Quartz chips if hard plastic clamps its edge, so a soft cushion sits at the bottom of each of two grooves that hold a photomask.

- Groove: 2.6 mm wide, 25 mm long, open at both ends, with straight walls for 4.3 mm from its floor.
- Floor: a wall 2 mm thick with two 2 mm holes, 16 mm apart on the centreline; 5 mm of free room behind it.
- Mask edge: 2.3 mm thick, meeting the cushion 3.7 mm from the floor.
- Clamp force: 14.5 N, held for as long as the mask is carried.
- Must stay in without glue, and come out from behind when worn.
- ISO class 3 air, 15 to 40 °C; wiped with isopropanol and dipped in it or in pure water.
- 400 a year, plus spares.

Fluoroelastomer is soft enough for the quartz edge and bears isopropanol and water. It is compression moulded, which forms cushion and fasteners in one piece.

The cushion is 23 mm long, 2.4 mm wide and 3.7 mm high. It has 0.1 mm a side in the groove and is wider than the mask, so almost the whole thickness of the edge bears on it. Over 23 × 2.3 mm, 14.5 N is about 0.3 MPa.

Two 2 mm stems fill the holes in the wall. Behind it each swells to a 2.8 mm barb, 0.4 mm proud all round, which tapers to 1.2 mm over 2 mm. The taper leads the barb in, and the rubber squeezes through. Nothing leads it back: its flat shoulder catches on the wall, which keeps the cushion in. When the cushion is worn, slice both barbs off flush with the back of the wall and push the stems out from behind with a thin pin.

The mould parts at the cushion's back, away from the face that meets the mask, and the barbs strip out by stretching.

CAD program (FreeCAD, mm):

```python
"""Grip insert."""

import FreeCAD as App
import Part
from FreeCAD import Vector

PIN = 2
ARM_Y = 68.5
MASK = 126.6
PAD_WEB = -0.5
GROOVE_Y = 1.5
INSERT_L, INSERT_W, INSERT_H = 23, 2.4, ARM_Y - MASK / 2 - GROOVE_Y
STEMS, STEM_D, STEM_L, BARB_D, BARB_TIP, BARB_L = (-8, 8), PIN, GROOVE_Y - PAD_WEB, 2.8, 1.2, 2

body = Part.makeBox(INSERT_L, INSERT_W, INSERT_H, Vector(-INSERT_L / 2, -INSERT_W / 2, 0))
body = body.makeFillet(0.5, [e for e in body.Edges if e.BoundBox.ZLength > INSERT_H / 2])

pins = []
for x in STEMS:
    pins.append(Part.makeCylinder(STEM_D / 2, STEM_L, Vector(x, 0, -STEM_L)))
    pins.append(Part.makeCone(BARB_TIP / 2, BARB_D / 2, BARB_L, Vector(x, 0, -STEM_L - BARB_L)))

result = body.multiFuse(pins).removeSplitter()
Part.show(result)
```
